- Carries the rotor and encoder of a 400 W servo motor and drives the machine. Datum: flange face, plus to the rear.
- Output: 14 h6 to −30, key DIN 6885 A 5 × 5 × 20 centred at −17.5, M5 thread 10 deep in the end. A pulley stops at −2.
- Front bearing: bore 15, from +1.5 to +12.5, pressed on from the front. A fixed plate with a bore of 16 clamps its outer ring and reaches forward to −0.6.
- Rotor core with its end rings: bore 16, from +16.5 to +79.5, pressed on from the rear.
- Rear bearing: bore 10, from +81 to +89.
- Encoder hub: bore 8, from +96 to +106, held by an M3 set screw at +100. A circuit board stands at +107.8.
- Loads: 245 N across at −17.5, 74 N along, 3.82 N m peak; up to 5000 rpm. The front bearing's centre is at +7, the rear one's at +85.
- 20,000 a year.

Bearings, rotor and encoder must all run on one axis, so the seats are ground between centres after turning. A blank rear end couldn't be held that way, nor could an M5 thread with a 90° countersink only 0.3 deep. So the rear end has a 60° centre hole, DIN 332 A 2 × 4.25, and the thread a 60° countersink 8.1 wide at the face. The countersink takes 2.7 of the thread's depth of 10 and leaves 7.3; where the keyway begins, it is still 1.4 clear of the keyway's floor.

Strength is no problem. The belt pull gives a rear reaction of 245 × 24.5 / 78 = 77 N, and 77 N × 73.8 mm bends the 14.6 mm groove under the front bearing's rear edge with 19 MPa. C45 bar is ample.

The largest diameter, a collar of 18.5, stands between front bearing and rotor and stops both. From there the seats fall toward the rear, 16, 10 and 8, so each piece passes over the seats behind its own. Grooves 0.2 deep at the shoulders for bearings, rotor and hub let the wheel run out.

The output end steps from 14 to 15 at −2, which is the pulley's stop. The keyway is 3 deep and slightly tight. A flat, 3.5 from the axis, takes the set screw, so a burr can't jam the hub. The last seat ends at +105, inside the hub.

The part in CadQuery (millimetres):

```python
"""Shaft."""

import cadquery as cq

LEAD = 0.3  # lead-in of the front seat
STOCK = 0.5  # the rear seat runs on so far past its bearing, chamfer included
PLATE_T = 1.5
FRONT_BEARING = (15, 35, 11)
REAR_BEARING = (10, 26, 8)
FRONT_BEARING_AT, REAR_BEARING_AT = PLATE_T, 81
FRONT_BEARING_TO = FRONT_BEARING_AT + FRONT_BEARING[2]
WAVE_AT = REAR_BEARING_AT + REAR_BEARING[2]
SHEET, SHEETS, STACK_FROM = 0.5, 110, 20.5
STACK = SHEET * SHEETS
STACK_TO = STACK_FROM + STACK
SHAFT_D, SHAFT_FIT, SHAFT_OUT, SHAFT_CHAMFER = 14, 0.005, 30, 0.5
COLLAR_AT = -2  # a pulley with a bore chamfer of 1 stops here, 0.6 clear of the plate
KEY_W, KEY_L, KEY_DEEP, KEY_AT, KEY_GRIP = 5, 20, 3, -17.5, 0.03  # keyway P9
END_TAP_D, END_TAP, END_CENTRE_D = 5, 10, 8.1  # the thread's countersink is the front centre
CENTRE_D, CENTRE_MOUTH_D, CENTRE_DEEP, CENTRE_ANGLE = 2, 4.25, 4, 60  # rear centre, DIN 332 A; both ends have the angle
SHOULDER_D, CORE_SEAT_D, REAR_SHOULDER_D, NECK_D, STUB_D, STUB_TO = 18.5, 16, 13, 9.6, 8, 105
JOURNAL_GRIP, CORE_GRIP, STUB_PLAY = 0.004, 0.025, 0.02  # journals k5
UNDERCUT_W, UNDERCUT = 1.3, 0.2  # run-outs for the grinding wheel
BALANCE_T = 4
ROTOR_FROM, ROTOR_TO = STACK_FROM - BALANCE_T, STACK_TO + BALANCE_T
HUB_AT = 96
SET_SCREW_AT = 100
FLAT_AT = 3.5
FLAT_W = 4.8


def section(points):
    """A half section of (radius, z) points, to revolve about z."""
    return cq.Workplane("XZ").polyline(points).close()


def shaft_seats():
    """The ground seats: diameter, from, to."""
    return {"end": (SHAFT_D - SHAFT_FIT, -SHAFT_OUT, COLLAR_AT), "front": (FRONT_BEARING[0] + JOURNAL_GRIP, COLLAR_AT, FRONT_BEARING_TO),
            "core": (CORE_SEAT_D + CORE_GRIP, ROTOR_FROM, ROTOR_TO), "rear": (REAR_BEARING[0] + JOURNAL_GRIP, REAR_BEARING_AT, WAVE_AT + STOCK),
            "stub": (STUB_D - STUB_PLAY, HUB_AT, STUB_TO)}


def shaft_line(stock=0):
    """The shaft's outline from the tip to the rear, with that much stock on the ground seats."""
    end, front, core, rear, stub = (d / 2 + stock for d, _, _ in shaft_seats().values())
    shoulder, back, neck, c = SHOULDER_D / 2, REAR_SHOULDER_D / 2, NECK_D / 2, SHAFT_CHAMFER
    return [(end - c - stock, -SHAFT_OUT), (end, c + stock - SHAFT_OUT), (end, COLLAR_AT), (front - LEAD, COLLAR_AT), (front, COLLAR_AT + LEAD),
            (front, FRONT_BEARING_TO), (shoulder, FRONT_BEARING_TO), (shoulder, ROTOR_FROM), (core, ROTOR_FROM), (core, ROTOR_TO), (back, REAR_BEARING_AT),
            (rear, REAR_BEARING_AT), (rear, WAVE_AT), (neck, WAVE_AT + c), (neck, HUB_AT), (stub, HUB_AT),
            (stub, STUB_TO - c - stock), (stub - c - stock, STUB_TO)]


def shaft_undercuts():
    """Grooves at the ground shoulders: root diameter, from."""
    seats = shaft_seats()
    return [(round(seats["front"][0]) - 2 * UNDERCUT, FRONT_BEARING_TO - UNDERCUT_W)] + [(round(seats[k][0]) - 2 * UNDERCUT, seats[k][1]) for k in ("core", "rear", "stub")]


shaft = section([(0, -SHAFT_OUT), *shaft_line(), (0, STUB_TO)]).revolve(360, (0, 0, 0), (0, 1, 0))
for d, z in shaft_undercuts():
    groove = section([(d / 2, z), (d, z), (d, z + UNDERCUT_W), (d / 2, z + UNDERCUT_W)])
    shaft = shaft.cut(groove.revolve(360, (0, 0, 0), (0, 1, 0)))

shaft = shaft.faces("<Z").workplane().cskHole(END_TAP_D, END_CENTRE_D, CENTRE_ANGLE, depth=END_TAP)
shaft = shaft.faces(">Z").workplane().cskHole(CENTRE_D, CENTRE_MOUTH_D, CENTRE_ANGLE, depth=CENTRE_DEEP)

keyway = (
    cq.Workplane("ZX")
    .workplane(offset=SHAFT_D / 2 - KEY_DEEP)
    .center(KEY_AT, 0)
    .slot2D(KEY_L, KEY_W - KEY_GRIP)
    .extrude(KEY_W)
)
flat = (
    cq.Workplane("XY", origin=(0, FLAT_AT, SET_SCREW_AT))
    .box(STUB_D, STUB_D, FLAT_W, centered=(True, False, True))
)

result = shaft.cut(keyway).cut(flat)
```
